The spine of an inversion table's bed: it carries the padded board and houses a sliding boom that sets the user's height.

Stations are in mm from the bed's pivot plane, positive toward the head.
- Boom: 32 mm square, in plastic bearings 1.5 mm thick. Its inner end moves between 95 and 445, and it needs 400 mm of guidance at its longest.
- A stop screw in the boom's left side, with a 10 mm head, moves between 81 and 431 and must limit the travel.
- Height latch: a 16 mm body from the right at −270.
- Clamp nut with a 10.3 mm collar, on the back at −75.
- Cross tube behind, at 0.
- Board supports, 30 mm wide, in front at −110, 220 and 550.
- Load: with the user level, half of 1,335 N bears 300 mm headward of the cross tube.
- 10,000 a year.

Square tube keeps the boom from turning and gives flat faces to weld to. The 32 mm boom and its bearings need a little over 35 mm, so stock 40 × 40 × 2 mm tube, 36 mm inside, fits.

The level user bends it with 667 N × 300 mm = 200 Nm. The section has about 3,500 mm³, so the stress is 57 MPa, and S235 leaves a factor of 4.

The mouth lies at −305, which keeps 400 mm of boom inside at full reach. The far end at 580 covers the last board support.

A slot 360 mm long and 12 mm wide in the left wall takes the stop screw's head, and its ends stop the boom both ways. It sits at mid-height of the side, where bending stress is low.

The tube is sawn, the slot milled, and the holes for latch (16.5 mm) and clamp nut (10.5 mm) drilled in a jig, before welding and powder coating.

The model, in OpenSCAD:

```openscad
// Sleeve. Along z; its +y side is the back.

$fn = 96;

WALL = 2;  // of tubes that name no other
CORNER = 3;
SLEEVE = 40;
MOUTH = -305;
SLEEVE_END = 580;
PLUNGER_Y = -270;
PLUNGER_HOLE = 16.5;
CLAMP_Y = -75;
CLAMP_HOLE = 10.5;  // takes the collar of a DIN 929 M8 weld nut
STOP_HEAD = 10;  // an M6 socket screw in the boom runs in a slot of the sleeve
STOP_SLOT = 12;
STOP_DOWN = 14;
BOOM_TOP = 345;
SHORTER = 100;
LONGER = 250;
STOP_Y = BOOM_TOP - STOP_DOWN;
SLOT_Y = STOP_Y + (SHORTER - LONGER) / 2;
SLOT_L = SHORTER + LONGER + STOP_HEAD;
EPS = 0.01;

module bar(w, h, r, start, end) {
    translate([0, 0, start])
        linear_extrude(end - start)
            offset(r = r)
                square([w - 2 * r, h - 2 * r], center = true);
}

module tube(w, h, start, end, wall = WALL, r = CORNER) {
    difference() {
        bar(w, h, r, start, end);
        bar(w - 2 * wall, h - 2 * wall, r - wall, start - EPS, end + EPS);
    }
}

// A cutter along z, centred on the origin.
module bore(d, length = 4 * WALL) {
    cylinder(d = d, h = length, center = true);
}

module slot() {
    hull()
        for (end = [-1, 1])  // its ends stop the boom
            translate([-SLEEVE, 0, SLOT_Y + end * (SLOT_L - STOP_SLOT) / 2])
                rotate([0, 90, 0])
                    cylinder(d = STOP_SLOT, h = SLEEVE);
}

module sleeve() {
    difference() {
        tube(SLEEVE, SLEEVE, MOUTH, SLEEVE_END);
        translate([SLEEVE / 2, 0, PLUNGER_Y])
            rotate([0, 90, 0])
                bore(PLUNGER_HOLE);
        translate([0, SLEEVE / 2, CLAMP_Y])
            rotate([90, 0, 0])
                bore(CLAMP_HOLE);
        slot();
    }
}

sleeve();
```
